This small ring centres a scooter's steerer in its upper steering bearing and passes the preload on. Heights run from the bearing's top face.

- Steerer: anywhere from 28.45 to 28.60 mm.
- Bearing's inner ring: 30.15 mm bore, 36.5 mm outside, with a 2 mm, 45 degree chamfer at the top of its bore.
- A dust cap presses down from +2.5 mm; its recess is 42 mm across.
- The ring must not touch the bearing's outer ring.
- Side load: 300 N at the top of the bar's upright, 621 mm above the lower bearing. The bearings are 92 mm apart, so the upper one takes about 2.0 kN.
- No play may remain once preloaded.
- 10,000 a year.

A plain sleeve would leave play on a small steerer, so this ring closes as it is pressed down. It is turned from 6061-T6, with a 45 degree cone that matches the bearing's chamfer, and then slit.

The bore is 28.6 mm. To close onto a 28.45 mm steerer its circumference must shrink by 0.47 mm, and the 2 mm slit allows that easily.

The outside is 36 mm, so the ring stays within the bearing's 36.5 mm inner ring. It stands 2.5 mm above the bearing, where the cap presses on it, and its nose reaches 2.2 mm down, just past the chamfer.

The side load spreads over about 32 x 2 mm of cone: 2,025 / 64 = 32 MPa, before the wedge's own pressure. The nose is only about 0.6 mm thick at its tip, so hard side loads should be tested.

The part in FreeCAD (millimetres):

```python
"""Split ring. Z runs up from the head tube's lower face; the bearing's top face is at Z = 99.5."""

import FreeCAD as App
import Part
from FreeCAD import Vector

head_l = 100
cup_z = 0.5
cartridge_bore = 30.15
cartridge_cone = 2
ring_d, ring_bore, ring_top, ring_slit = 36, 28.6, 102, 2


def turned(profile):
    """A body of revolution about Z from (radius, z) corners."""
    points = [Vector(r, 0, z) for r, z in profile]
    face = Part.Face(Part.makePolygon(points + points[:1]))
    return face.revolve(Vector(0, 0, 0), Vector(0, 0, 1), 360)


def ring_profile():
    top, r = head_l - cup_z, cartridge_bore / 2
    low = top - cartridge_cone - 0.2
    return [(ring_bore / 2, low), (r - 0.2, low), (ring_d / 2, top + ring_d / 2 - r - cartridge_cone), (ring_d / 2, ring_top), (ring_bore / 2, ring_top)]


body = turned(ring_profile())
slit = Part.makeBox(ring_d, ring_slit, ring_d, Vector(-ring_d, -ring_slit / 2, ring_top - ring_d / 2))
ring = body.cut(slit)

result = ring
Part.show(result)
```
